- Joins a robot's forearm to its swinging hand and houses the mitre gears between them.
- Datum: wrist centre; x runs back along the forearm, y along the bend axis.
- Forearm: face at x = 300, spigot 135.84 across and 5 high, sixteen M8 on a 161 circle.
- Bend reducer: face at y = 74, flange 189, pilot 160 x 10, twelve M8 on a 175 circle.
- Opposite side: an 80 x 100 x 10 ball bearing and a 13 long seal sleeve, both of 80 bore, between y = -82 and -59.
- Inside that: a bearing cartridge 54 across, flange on y = -82, four M5 on a 67 circle.
- Shaft quill: 66 across from x = 62, flange on x = 140, four M5 on a 76 circle.
- Head's front: an M10x1 drain plug on the x axis. A driver reaches the inner shaft's end screw through its hole.
- Mastering gauge for the bend axis: a 6 mm reamed hole on top of the reducer's flange, at y = 61.
- The hand swings ±130°; its inner face is at y = -60. At the ends of its swing it comes within 43 of the x axis between x = 68 and 90, and within 61 at x = 148.
- Loads: 2,570 N m about x at peak, with 1,766 N acting up to 566 from the centre, which makes 1,000 N m.
- Greased inside, splashed outside; 500 a year.

The swinging hand decides the material. It leaves room for a neck only about 80 mm high, and the quill needs a 66 mm bore through it, so the wall above and below is 7 mm.

Peak torque gives 2,570,000 / (2 x 5,050 x 7) = 36 MPa of shear there, and the load adds about 24 MPa of bending. Together that equals some 67 MPa. This is more than cast aluminium endures for long, but easy for ductile iron.

Sand casting suits 500 a year and a hollow shape. One core forms the head and one the neck. The neck is an ellipse, wider along the bend axis where there is room, and it flares to 178 mm at the forearm.

All seats are bored from three sides. On the bearing side an 80 mm spigot is left standing for the bearing and sleeve, with the cartridge's bore inside it. The quill's bore runs 82 mm deep, so it backs the quill to its nose. An M10x1 port in the head's front lets grease out.

The model, in build123d:

```python
"""Wrist body."""

import math
from functools import cache
from typing import NamedTuple
from build123d import *

class Screws(NamedTuple):
    """A set of socket screws. Its joint face is z = 0, and the heads lie toward +z."""

    points: tuple
    m: int
    length: float
    grip: float
    sink: float = 0  # depth of the counterbore
    through: float = 0  # thickness of a wall that is tapped right through

    @property
    def thread(self):
        return self.through + 2 * PITCH[self.m] if self.through else self.length - self.grip + max(2, math.ceil(1.5 * PITCH[self.m]))


class Seat(NamedTuple):
    """A round face or bore that is machined on a casting. Its floor is z = 0 of place."""

    place: Location
    d: float
    depth: float
    cored: float = 0  # the floor has no metal inside this diameter
    lead: float = 0  # lead-in chamfer, on fits only
    spigot: float = 0  # diameter that is left standing
    solid: bool = False  # cut from the full, not cored
    sized: bool = False  # finished to H7 after milling; ground in place of line boring


class Reducer(NamedTuple):
    """A two-stage cycloidal reducer. Its case seats on z = 0, and its output face looks toward +z."""

    name: str
    kg: float
    ratio: float
    od: float
    pilot: float
    pilot_length: float
    height: float
    carrier: float
    input: float
    bore: float
    case_screws: Screws
    carrier_screws: Screws
    through_bolted: bool = False
    back: float = -8  # z of the carrier's rear face


def polar(radius, angle, centre=(0, 0)):
    return centre[0] + radius * math.cos(math.radians(angle)), centre[1] + radius * math.sin(math.radians(angle))


def circle_of(diameter, count, start=0):
    return tuple(polar(diameter / 2, start + 360 * k / count) for k in range(count))


def up(z, x=0, y=0):
    return Pos(x, y, z)


def near(y, x=0, z=0):
    """A face that looks to -y, with x and z as its own x and y."""
    return Pos(x, y, z) * Rot(90, 0, 0)


def far(y, x=0, z=0):
    return Pos(x, y, z) * Rot(-90, 0, 0)


def rear(x, y=0, z=0):
    """A face that looks to +x, with y and z as its own x and y."""
    return Plane((x, y, z), (0, 1, 0), (1, 0, 0)).location


def front(x, y=0, z=0):
    return Plane((x, y, z), (0, 1, 0), (-1, 0, 0)).location


PITCH = {3: 0.5, 4: 0.7, 5: 0.8, 6: 1, 8: 1.25, 10: 1.5, 12: 1.75, 16: 2, 20: 2.5}
TAP_DRILL = {3: 2.5, 4: 3.3, 5: 4.2, 6: 5, 8: 6.8, 10: 8.5, 12: 10.2, 16: 14, 20: 17.5}
STOCK = 3  # on machined faces of castings
NIP = 0.01  # interference of the ball bearing's inner ring, which is pressed on a k5 seat
LEAD = 0.8  # lead-in of pilots and seats
PORT_D = 10
MASTER_PIN = (6, 12)  # each axis is at zero when the mastering gauge enters a reamed hole in both its links
B6816 = (80, 100, 10, 89.9, 90)
BEND_GEAR = Reducer("cycloidal reducer RV-80N, 81 to 1, 784 N m", 9.3, 81, 189, 160, 10, 58, 130, 44, 0,
                    Screws(circle_of(175, 12, 15), 8, 35, 22), Screws(circle_of(100, 10), 10, 25, 10, 11))
WRIST_LENGTH, WRIST_PILOT = 300, 136
WRIST_SCREWS = Screws(circle_of(161, 16, 11.25), 8, 35, 20)  # at the 16 kN that the forearm's aluminium flange bears under a head, they hold 3,090 N m
CARTRIDGE_D = 54
CARTRIDGE_SEAT = 82
QUILL_D = 66
QUILL_SEAT = 140
QUILL_DEPTH = 82  # the bore backs the quill right up to its nose, where a 6908 carries both mitre gears
CARTRIDGE_SCREWS, QUILL_SCREWS = Screws(circle_of(67, 4, 45), 5, 16, 6), Screws(circle_of(76, 4, 45), 5, 16, 6)
HEAD_R = 65
HEAD_NEAR = -58
NECK_ROWS = [(20, 55, 40), (50, 55, 40), (80, 55, 40), (110, 55, 42), (140, 59, 51), (165, 71, 66), (190, 83, 82), (218, 87, 87), (250, 88, 88)]
BEND_FACE = far(74)
BEND_BEARING = near(B6816[2] - CARTRIDGE_SEAT)
BEND_SLEEVE = near(HEAD_NEAR - 1)  # the seal's hardened track, which the bearing seats against
SLEEVE_LENGTH = BEND_SLEEVE.position.Y - BEND_BEARING.position.Y
WRIST_MARKS = [up(95.5, 0, 61)]
HEAD_PORT = front(-HEAD_R)
PORT_WALL = 15
WRIST_SEATS = [Seat(BEND_FACE, 196, STOCK, 150), Seat(BEND_FACE * up(-11), BEND_GEAR.pilot, 11, 152, LEAD, sized=True),
               Seat(near(-CARTRIDGE_SEAT), 96, STOCK, 44), Seat(BEND_SLEEVE, 116, SLEEVE_LENGTH + B6816[2], 92, LEAD, B6816[0] + NIP),
               Seat(near(-43), CARTRIDGE_D, 39, 46, LEAD),
               Seat(rear(WRIST_LENGTH), 184, STOCK, 124), Seat(rear(WRIST_LENGTH - 6), WRIST_PILOT, 6, 126, LEAD),
               Seat(rear(QUILL_SEAT), 88, 5, 56), Seat(rear(QUILL_SEAT - QUILL_DEPTH), QUILL_D, QUILL_DEPTH, 58, LEAD)]
WRIST_TAPS = [(BEND_GEAR.case_screws, BEND_FACE), (CARTRIDGE_SCREWS, near(-CARTRIDGE_SEAT)), (WRIST_SCREWS, rear(WRIST_LENGTH)), (QUILL_SCREWS, rear(QUILL_SEAT))]


def outline(points):
    """A closed outline through points (x, y) or (x, y, corner radius)."""
    with BuildSketch() as sketch:
        Polygon(*[p[:2] for p in points], align=None)
        for x, y, *radius in points:
            if any(radius):
                fillet(sketch.vertices().sort_by_distance((x, y, 0))[0], radius[0])
    return sketch.sketch


def turned(section, place=Pos(), mode=Mode.ADD):
    """Revolves a half section of points (radius, z) about the z of place."""
    revolve(place * near(0) * outline(section), Axis(place), mode=mode)


def cutter(section):
    with BuildPart() as tool:
        turned(section)
    return tool.part


def holes(section, points, place):
    tool = cutter(section)
    with Locations(*[place * Pos(*p) for p in points]):
        add(tool, mode=Mode.SUBTRACT)


def tap(screws):
    r, core, end = screws.m / 2, TAP_DRILL[screws.m] / 2, -screws.thread - 2 * PITCH[screws.m]
    return cutter([(0, 0.5), (r, 0.5), (r, -screws.thread), (core, -screws.thread), (core, end), (0, end - 0.6 * core)])


def all_tapped(patterns):
    add([place * Pos(*p) * tap(screws) for screws, place in patterns for p in screws.points], mode=Mode.SUBTRACT)


def drilled(d, depth, points=((0, 0),), place=Pos()):
    holes([(0, 0.5), (d / 2, 0.5), (d / 2, -depth), (0, -depth)], points, place)


def dowel_holes(dowel, points, place, unreamed=1):
    """Blind reamed holes for half a dowel's length, with the drill's lead under them."""
    r, depth = dowel[0] / 2, dowel[1] / 2 + 2
    holes([(0, 0.5), (r, 0.5), (r, unreamed - depth), (r - 0.1, unreamed - depth), (r - 0.1, -depth), (0, -depth - 0.6 * (r - 0.1))], points, place)


def mastering_holes(blind=(), through=()):
    for place in blind:
        dowel_holes(MASTER_PIN, ((0, 0),), place, 0.1)
    for place, wall in through:
        drilled(MASTER_PIN[0], wall + 1, place=place)


def seat_section(s):
    r, inner, top = s.d / 2, s.spigot / 2, s.depth + 0.2
    if s.spigot:
        return [(inner, 0), (r, 0), (r, top), (inner - s.lead - 0.2, top), (inner, s.depth - s.lead)]
    if s.lead:
        return [(0, 0), (r, 0), (r, s.depth - s.lead), (r + s.lead + 0.2, top), (0, top)]
    return [(0, 0), (r, 0), (r, top), (0, top)]


def machined(seats):
    add([s.place * cutter(seat_section(s)) for s in seats], mode=Mode.SUBTRACT)


@cache
def wrist_body_casting():
    face = BEND_FACE.position.Y + STOCK
    with BuildPart() as wrist:
        for x, half_width, half_height in NECK_ROWS:
            with BuildSketch(Plane(rear(x))):
                Ellipse(half_width, half_height)
        loft()
        turned([(0, -CARTRIDGE_SEAT - STOCK), (45, -CARTRIDGE_SEAT - STOCK), (45, HEAD_NEAR), (HEAD_R, HEAD_NEAR, 8), (HEAD_R, 40, 8), (95, 49, 5), (96, face), (0, face)], far(0))
        turned([(0, 240), (86, 240), (89, 246), (89, WRIST_LENGTH + STOCK), (0, WRIST_LENGTH + STOCK)], rear(0))
        turned([(0, -90), (24, -90), (24, -44), (57, -44, 6), (57, 61), (77, 61), (77, 90), (0, 90)], far(0), Mode.SUBTRACT)
        turned([(0, 30), (32, 30), (32, 59), (30, 63), (30, QUILL_SEAT + STOCK), (45, QUILL_SEAT + STOCK), (46, 152), (72, 192, 40), (79, 222, 40), (79, 266, 5),
                (64, 274), (64, 310), (0, 310)], rear(0), Mode.SUBTRACT)
    return wrist.part


with BuildPart() as wrist:
    add(wrist_body_casting())
    machined(WRIST_SEATS)
    drilled(PORT_D, PORT_WALL, place=HEAD_PORT)
    mastering_holes(WRIST_MARKS)
    all_tapped(WRIST_TAPS)

result = wrist.part
```
